Rear half of a toy robot's right upper arm, 100,000 a year. It links a sprung shoulder clutch to the elbow. The seam holds both axes.

Datum: where the shoulder's axis leaves the torso, rising 15° outward. Along it, in mm:
- hub, 15 across, out to 10
- clutch ring, 11.1 to 13.7, lifting 1.1 outward; its lug is 3 wide, reaches 10 from the axis and turns the arm
- neck, 5.6 across, between shoulders at 24.1 and 26.0; the arm runs on it

Shoulder cap: clamps the arm at (9, −20) and (15, 16.5), out and up from the axis, 1.6 behind the seam.

Front half: screw post at 43.5 out, 28.6 down, measured level; it is 5.2 across, stands 1 past the seam into this half and takes a 2.6 × 8 screw.

Elbow: 49 out, 43.5 down, measured level, rising 5° outward. Forearm seats 8.4 across, inner faces 23.4 apart; friction rings 6 × 1.5; stops at 0 and 60°, met 13 from the axis. A child's 10 N, 108 from the elbow, ends there.

The arm has to close round a finished clutch unit, so each half carries half of every bearing. This one is injection moulded in ABS, parted on the seam, with 2 mm walls.

A sleeve bored 15.2 mm runs on the hub. Further out a 1.55 mm rib, with a 5.7 mm half seat, stands between the neck's shoulders with 0.15 mm of play each side. Two supports that far apart keep the arm from wobbling. A slot 3.2 mm wide takes the ring's lug and is long enough for its lift.

Flat lugs, 1.6 mm thick, go under the cap's screws. A ball and a tapering tube lead to the elbow's drum, 22.6 mm wide. Its 8.1 mm journals are grooved for the rings.

The stop is a lug 11 mm wide and 2.2 thick in this half. The child's push makes 10 × 108 / 13 = 83 N on it. That gives 83 × 2.7 / 8.9 = 25 MPa at its root, within what ABS takes.

The part in CadQuery (millimetres):

```python
"""Right upper arm back.

The origin is the brief's datum. X runs level outward, Y up, and Z from the seam to the robot's rear.
"""

from math import atan2, copysign, degrees, hypot, radians, sqrt, tan
import cadquery as cq

SHOULDER_X = 49
SHOULDER_Z = 251
SHOULDER_TILT = 15
ELBOW_X = 98
ELBOW_Z = 207.5
ELBOW_TILT = 5
WALL = 2
DRAFT = 1
CORE_DRAFT = 0.6
PLAY = 0.15
LIP = 1.2
SCREW = dict(post=5.2, clear=2.9, well=5.6)
SPIGOT = 1
WELL_FLOOR = 1.8
LUG = 1.6
COVE = 1
THIN_COVE = 0.6
SOCKET_PLAY = 0.2
RING_CORD = 1.5
ELBOW_RING_BORE = 6
CAP_SCREWS = [(9, -20), (15, 16.5)]
BALL_AT, BALL_D, ARM_LINE = (30.4, -12.8), 35, ((33, -8), (50.3, -42))
ARM_TUBE = [(3, 13), (9, 13.2), (14, 11.6), (19, 9.3), (25, 8.2), (31, 8.3), (37, 8.4)]
DRUM_D, DRUM_W, TRUNNION_D, TRUNNION_L, ELBOW_LUG = 21, 22.6, 8.1, 4.8, (11, 15, 4.4)
ARM_SCREW, SLEEVE_L = (43.5, -28.6), 32
HUB_D = 15
HUB_OUT = 10
CLUTCH_LIFT = 1.1
CLUTCH_T = 2.6
CLUTCH_LUG = (20, 3)
SPINDLE_D = 5.6
CLUTCH = dict(fitted_length=9)
CLUTCH_SPRING_AT = HUB_OUT + CLUTCH_LIFT + CLUTCH_T + 0.03
SEAT_AT = CLUTCH_SPRING_AT + CLUTCH["fitted_length"]
SEAT_T = 1.4
SEAT_NECK = 1.85
SEAT_END = SEAT_AT + SEAT_T + SEAT_NECK
BEARING_RIB = (SEAT_AT + SEAT_T + PLAY, SEAT_END - PLAY)  # its two flanks, in the upper arm


def on_seam(x, y, angle):
    """The place on the seam at (x, y), turned by angle."""
    return cq.Location((x, y, 0), (0, 0, 1), angle)


def placed(place, *bodies):
    """The bodies, carried to their place."""
    return cq.Workplane("XY").newObject([shape.moved(place) for body in bodies for shape in body.vals()])


def block(x0, x1, y0, y1, z0, z1):
    middle = ((x0 + x1) / 2, (y0 + y1) / 2, z0)
    return cq.Workplane("XY", origin=middle).rect(abs(x1 - x0), abs(y1 - y0)).extrude(z1 - z0)


def lying(steps):
    """Half of a turned shape on the seam, its axis along X; steps: (x, diameter). Its shoulders get draft."""
    half, lean = [[steps[0][0], 0], *[[s, d / 2] for s, d in steps], [steps[-1][0], 0]], tan(radians(1.5 * DRAFT))
    for a, b in [(a, b) for a, b in zip(half, half[1:]) if a[0] == b[0]]:
        max(a, b, key=lambda point: point[1])[0] += (b[1] - a[1]) * lean
    return cq.Workplane("XY").polyline([tuple(p) for p in half]).close().revolve(180, (0, 0, 0), (1, 0, 0), clean=False)


def barrel(x0, x1, d, radius):
    """Half of a cylinder that lies on the seam along X, its rims rounded."""
    half = lying([(x0, d), (x1, d)])
    return half.edges("%CIRCLE").fillet(radius) if radius else half


def smooth(rows, count=300):
    """Many rows on curves that pass through the given ones without overshooting them."""
    steps = [hypot(b[0] - a[0], b[1] - a[1]) for a, b in zip(rows, rows[1:])]
    rates = [[(v - u) / h for u, v in zip(a, b)] for a, b, h in zip(rows, rows[1:], steps)]
    slopes = [rates[0], *([2 * p * q / (p + q) if p * q > 0 else 0 for p, q in zip(a, b)] for a, b in zip(rates, rates[1:])), rates[-1]]
    out = []
    for i in range(count + 1):
        s, k = i * sum(steps) / count, 0
        while k < len(steps) - 1 and s > steps[k]:
            s, k = s - steps[k], k + 1
        t, h = s / steps[k], steps[k]
        out.append([(1 + 2 * t) * (1 - t) ** 2 * a + t * (1 - t) ** 2 * h * p + t * t * (3 - 2 * t) * b + t * t * (t - 1) * h * q
                    for a, b, p, q in zip(rows[k], rows[k + 1], slopes[k], slopes[k + 1])])
    return out


def arch(station, radius, lean):
    """One section of a half skin: an arch that leaves the seam with draft."""
    poles = [(1, 0), (1, 0.45), (0.77, 0.9), (0.3, 1.17)]
    rise = radius * 64 / (7 * poles[1][1] + 21 * poles[2][1] + 35 * poles[3][1])
    half = [(a * (radius - b * rise * tan(radians(1.5 * DRAFT))), b * rise) for a, b in poles]
    points = [*[(-y, z) for y, z in half], *reversed(half)]
    return cq.Edge.makeBezier([cq.Vector(station + lean * z, y, z) for y, z in points])


def flat(edges):
    return cq.Face.makeFromWires(cq.Wire.assembleEdges(edges))


def skin(rows, inset):
    """Half of a round sculpted body from (station, radius), lofted along X and shrunk all round by inset; its end faces have draft."""
    fine, count, arches = smooth(rows), 2 * len(rows) + 1, []
    start, end = rows[0][0], rows[-1][0]
    for i in range(count):
        row = fine[round(i * (len(fine) - 1) / (count - 1))]
        share = (row[0] - start) / (end - start)
        station = row[0] + inset * (1 - 2 * share)
        near = [r - sqrt(inset ** 2 - (s - station) ** 2) for s, r in fine if abs(s - station) < inset] or [row[1]]
        arches.append(arch(station, min(near), (1 - 2 * share) * tan(radians(DRAFT))))
    loft = cq.Solid.makeLoft([cq.Wire.assembleEdges([a]) for a in arches])
    top = next(f for f in loft.Faces() if f.geomType() == "BSPLINE")
    edges = sorted(top.Edges(), key=lambda e: e.Center().z)
    chords = [cq.Edge.makeLine(e.startPoint(), e.endPoint()) for e in edges[2:]]
    faces = [top, flat([*edges[:2], *chords]), *[flat([e, c]) for e, c in zip(edges[2:], chords)]]
    return cq.Workplane(obj=cq.Solid.makeSolid(cq.Shell.makeShell(faces)).fix())


def inside(*features):
    """Posts and ribs, ended in the middle of the wall that they grow from."""
    beyond = block(-400, 400, -400, 400, 0, 100).cut(upper_arm_form(WALL / 2 - 0.15), clean=False).val()
    return cq.Workplane("XY").newObject([feature.val().cut(beyond) for feature in features])


def well(at):
    """The tube in which a screw's head sinks, reaching to the post in the other half."""
    r = SCREW["well"] / 2 + 1.3
    return cq.Workplane(obj=cq.Solid.makeCone(r, r + 50 * tan(radians(CORE_DRAFT)), 50, cq.Vector(*at, 0)))


def well_bore(at):
    seat, r, socket, clear = SPIGOT + WELL_FLOOR, SCREW["well"] / 2, (SCREW["post"] + SOCKET_PLAY) / 2, SCREW["clear"] / 2
    return (
        cq.Workplane("XZ", origin=(*at, 0))
        .polyline([(0, -1), (socket, -1), (socket, SPIGOT), (clear, SPIGOT), (clear, seat), (r, seat),
                   (r + 60 * tan(radians(CORE_DRAFT)), seat + 60), (0, seat + 60)])
        .close()
        .revolve(360, (0, 0, 0), (0, 1, 0))
    )


ELBOW = on_seam(ELBOW_X - SHOULDER_X, ELBOW_Z - SHOULDER_Z, ELBOW_TILT)  # on the seam of the upper arm
TILTED = on_seam(0, 0, SHOULDER_TILT)
SLEEVE_D = HUB_D + 0.2 + 2 * WALL
ELBOW_RING_AT = DRUM_W / 2 + TRUNNION_L / 2


def upper_arm_form(inset):
    """Sleeve on the shoulder's axis, ball, tube and the elbow's drum."""
    sleeve, drum, side = SLEEVE_D - 2 * inset, DRUM_D - 2 * inset, DRUM_W / 2 - inset
    (x0, y0), (x1, y1) = ARM_LINE
    if inset:
        elbow = barrel(-side, side, drum, 2 * COVE)
    else:
        elbow = lying([(-side, drum - 2), (1 - side, drum), (side - 1, drum), (side, drum - 2)])
    return (
        placed(TILTED * on_seam(*BALL_AT, 70), cq.Workplane("XY").sphere(BALL_D / 2 - inset, angle1=0))
        .union(placed(TILTED, barrel(0.8 - inset, SLEEVE_L - inset, sleeve, COVE if inset else 0)))
        .union(placed(on_seam(x0, y0, degrees(atan2(y1 - y0, x1 - x0))), skin(ARM_TUBE, inset)))
        .union(placed(ELBOW, elbow))
    )


groove, (lug_w, lug_l, lug_t) = 0.7 * RING_CORD, ELBOW_LUG
trunnion = lying([(DRUM_W / 2 - 1, TRUNNION_D), (ELBOW_RING_AT - groove, TRUNNION_D), (ELBOW_RING_AT - groove, ELBOW_RING_BORE),
                  (ELBOW_RING_AT + groove, ELBOW_RING_BORE), (ELBOW_RING_AT + groove, TRUNNION_D), (DRUM_W / 2 + TRUNNION_L, TRUNNION_D - 0.4)])
screw_lugs = [block(x - 4.4, x + 3.6, copysign(SLEEVE_D / 2 - 1, y), y + copysign(3.6, y), 0, LUG) if y > 0 else
              block(x - 4.4, x + 3.6, y - 3.6, 1 - SLEEVE_D / 2, 0, LUG) for x, y in CAP_SCREWS]

arm = (
    upper_arm_form(0)
    .union(placed(TILTED, *screw_lugs))
    .union(placed(ELBOW, trunnion, placed(on_seam(0, 0, 180), trunnion)))
    .union(placed(ELBOW, block(-lug_w / 2, lug_w / 2, -lug_l, 1 - DRUM_D / 2, 0, lug_t / 2)))  # the elbow's stop
    .cut(upper_arm_form(WALL))
)

rib_at, rib_t, spread = sum(BEARING_RIB) / 2, BEARING_RIB[1] - BEARING_RIB[0], 2 * 20 * tan(radians(CORE_DRAFT))
bearing = (  # runs on the spring seat's neck
    cq.Workplane("XY", origin=(rib_at, -11, 0))
    .rect(rib_t, 46)
    .workplane(offset=20)
    .rect(rib_t + spread, 46 + spread)
    .loft(ruled=True, clean=False)
)
arm = arm.union(inside(placed(TILTED, bearing), well(ARM_SCREW)))

in_rib = cq.Vertex.makeVertex(*(TILTED * cq.Location((rib_at, 0, 3))).toTuple()[0])
flanks = sorted(arm.faces().vals(), key=lambda f: f.distance(in_rib))[:2]
arm = arm.newObject([e for flank in flanks for e in flank.Edges() if e.positionAt(0.5).z > 2 * WALL]).fillet(THIN_COVE)

# The seat for the spindle; it runs straight on past the seam.
r, low = (SPINDLE_D + 0.1) / 2, -LIP - 1
notch = (
    cq.Workplane("YZ", origin=(SEAT_AT, 0, 0))
    .moveTo(-r, 0)
    .threePointArc((0, r), (r, 0))
    .lineTo(r, low)
    .lineTo(-r, low)
    .close()
    .extrude(SEAT_END + 1 - SEAT_AT)
)
key_way = block(HUB_OUT + CLUTCH_LIFT - 0.4, CLUTCH_SPRING_AT + CLUTCH_LIFT + 0.4, -CLUTCH_LUG[1] / 2 - 0.1, CLUTCH_LUG[1] / 2 + 0.1, 6, 12)
screw_holes = cq.Workplane("XY").pushPoints(CAP_SCREWS).circle(SCREW["clear"] / 2).extrude(LUG)

result = arm.cut(placed(TILTED, notch)).cut(placed(TILTED, key_way, screw_holes)).cut(well_bore(ARM_SCREW))
```
